- Job: lead the sideways and fore-and-aft force between an exoskeleton's thigh strut and a cloth band round the thigh.
- Datum: the strut's axis at the cuff's mid-height; y points to the leg.
- The strut's housing has a flat face at y 18, with M4 threaded inserts 25 mm above and below the datum.
- The band is 132 mm high here and lies against the part's inner side. In plan it runs straight from 15 mm ahead of the axis to 25 mm behind, then curves round the leg with a radius of 30 mm ahead and 70 mm behind.
- A 1 mm lace loop from a dial further forward must hang on the part's front end and come off by hand.
- Load: about 80 N, as the wearer steadies the knee with 12 N m, 150 mm below.
- Rain, sweat, knocks.
- 200 a year, one shape for both legs.

The shape is a curved shell with hooks, needed 200 times a year. A mould wouldn't pay, so I have it sintered from PA12, which is tough and doesn't mind sweat.

It is a 3 mm shell that follows the band's plan: a 40 mm flat on the housing, a short wing round the 30 mm front corner, and a longer one that ends 68 mm behind the axis. The wings spread the force into the cloth instead of leaving it at two screws. The shell is 88 mm high at the strut and tapers to 54 mm at the rear, so it stays well inside the band's edges. A 30 × 36 mm window lightens the rear wing.

Two 4.5 mm holes match the inserts. Near the front end stand two mushroom hooks, 18 mm above and below the middle, with 4 mm stems and 7 mm heads, so the lace stays on until it is lifted off. The part is symmetrical top to bottom, so turned over it fits the other leg.

CAD program (build123d, mm):

```python
"""Thigh saddle."""

import math
from collections import namedtuple
from build123d import *

CLEAR = {3: 3.4, 4: 4.5, 5: 5.5, 6: 6.6}
HOUSING_IN = 18
Cuff = namedtuple("Cuff", "z front rear depth round_rear round_front widths wing")
THIGH_CUFF = Cuff(625, -74, 95, 150, 70, 55, (122, 132, 98, 98, 108, 116), 68)
SADDLE_T = 3
CUFF_SCREWS = (-25, 25)
CUFF_SLANT = 50
LACE_Z = 18
CUFF_SHOULDER, CUFF_NOSE = (59, 30), 25  # the corners at each end of the slanted face: behind the front, and radius; radius
Y = Vector(0, 1, 0)
sin, cos, tan = (lambda a, f=f: f(math.radians(a)) for f in (math.sin, math.cos, math.tan))


def facing(at, way):
    """The place at a point whose z points that way."""
    return Plane(origin=at, z_dir=way).location


def turned(*outline):
    """A solid of revolution about z, from (radius, z) corners."""
    with BuildPart() as part:
        with BuildSketch(Plane.XZ):
            Polygon(*outline, align=None)
        revolve(axis=Axis.Z)
    return part.part


def hole(at, way, d, depth, lead=0, lead_out=0):
    """Cuts a hole from a point into the piece being built, with chamfers at its mouths."""
    mouth = [(d / 2 + lead, 0), (d / 2, lead)] if lead else [(d / 2, 0)]
    far = [(d / 2, depth - lead_out), (d / 2 + lead_out, depth)] if lead_out else [(d / 2, depth)]
    add(facing(at, way) * turned((0, 0), *mouth, *far, (0, depth)), mode=Mode.SUBTRACT)


def on(arc, heading, run=0):
    """Where a line with that heading touches an arc, or so far beyond."""
    x, y, r = (*arc, 0)[:3]
    return x + r * sin(heading) + run * cos(heading), y - r * cos(heading) + run * sin(heading)


def arc_at(point, heading, r):
    """The arc that leaves a point with that heading."""
    return point[0] - r * sin(heading), point[1] + r * cos(heading), r


def wider(arc, by):
    return arc[0], arc[1], arc[2] + math.copysign(1, arc[2]) * by


def route(path):
    """A path's straights (start, heading, length) and the turns (angle, radius) between them."""
    arcs, straights = [(*p, 0)[:3] for p in path], []
    for a, b in zip(arcs, arcs[1:]):
        far, step = math.dist(a[:2], b[:2]), b[2] - a[2]
        heading = math.degrees(math.atan2(b[1] - a[1], b[0] - a[0]) - math.asin(step / far))
        straights.append((on(a, heading), heading, math.sqrt(far**2 - step**2)))
    ways = [math.copysign(1, arc[2]) for arc in arcs[1:-1]]
    return straights, [(way * (way * (b[1] - a[1]) % 360), abs(arc[2])) for way, a, b, arc in zip(ways, straights, straights[1:], arcs[1:])]


def band(path, t):
    """The edge view of a strap."""
    straights, turns = route(path)
    with BuildSketch() as sketch:
        with BuildLine():
            for side in (-t / 2, t / 2):
                for start, heading, length in straights:
                    Line(on((*start, side), heading), on((*start, side), heading, length))
                for (x, y, r), (_, heading, _), (angle, _) in zip(path[1:], straights, turns):
                    ThreePointArc(*(on((x, y, r + side), heading + angle * part) for part in (0, 0.5, 1)))
            for (start, heading, length), part in ((straights[0], 0), (straights[-1], 1)):
                Line(*(on((*start, side), heading, length * part) for side in (-t / 2, t / 2)))
        make_face()
    return sketch.sketch


CUFF_FACE = HOUSING_IN + SADDLE_T
SLANT_RUN = (CUFF_SHOULDER[0] - CUFF_NOSE + (CUFF_NOSE - CUFF_SHOULDER[1]) * sin(CUFF_SLANT)) / cos(CUFF_SLANT)
SADDLE_END = 2


def cuff_arcs(cuff, out):
    """The five corners of a cuff, at a distance outside its band."""
    inner, rear, slant = CUFF_FACE + cuff.depth, cuff.rear - cuff.round_rear, 360 - CUFF_SLANT
    first = (cuff.front + CUFF_SHOULDER[0], CUFF_FACE + CUFF_SHOULDER[1], CUFF_SHOULDER[1])
    arcs = [first, (rear, CUFF_FACE + cuff.round_rear, cuff.round_rear), (rear, inner - cuff.round_rear, cuff.round_rear),
            (cuff.front + cuff.round_front, inner - cuff.round_front, cuff.round_front), arc_at(on(first, slant, -SLANT_RUN), slant, CUFF_NOSE)]
    return [wider(arc, out) for arc in arcs]


def lace_hooks(cuff):
    arc = cuff_arcs(cuff, SADDLE_T)[0]
    return [facing((*on(arc, -36), z), (-sin(36), -cos(36), 0)) for z in (-LACE_Z, LACE_Z)]


cuff = THIGH_CUFF

arcs = cuff_arcs(cuff, SADDLE_T / 2)
with BuildPart() as part:
    extrude(band([on(arcs[0], -CUFF_SLANT, -SADDLE_END), *arcs[:2], on(arcs[1], 60, 2)], SADDLE_T), amount=45, both=True)
    with BuildSketch(Plane.XZ) as side:
        Polygon((-60, -28), (-12, -44), (18, -44), (cuff.wing, -27), (cuff.wing, 27), (18, 44), (-12, 44), (-60, 28), align=None)
        fillet(side.vertices(), 10)
        with Locations(((cuff.wing + 22) / 2, 0)):
            RectangleRounded(cuff.wing - 38, 36, 6, mode=Mode.SUBTRACT)
    extrude(amount=-100, mode=Mode.INTERSECT)
    for place in lace_hooks(cuff):
        add(place * turned((0, -1), (2, -1), (2, 2), (3.5, 3), (3.5, 4.5), (0, 4.5)))
    for z in CUFF_SCREWS:
        hole((0, HOUSING_IN, z), Y, CLEAR[4], SADDLE_T)

result = part.part
```
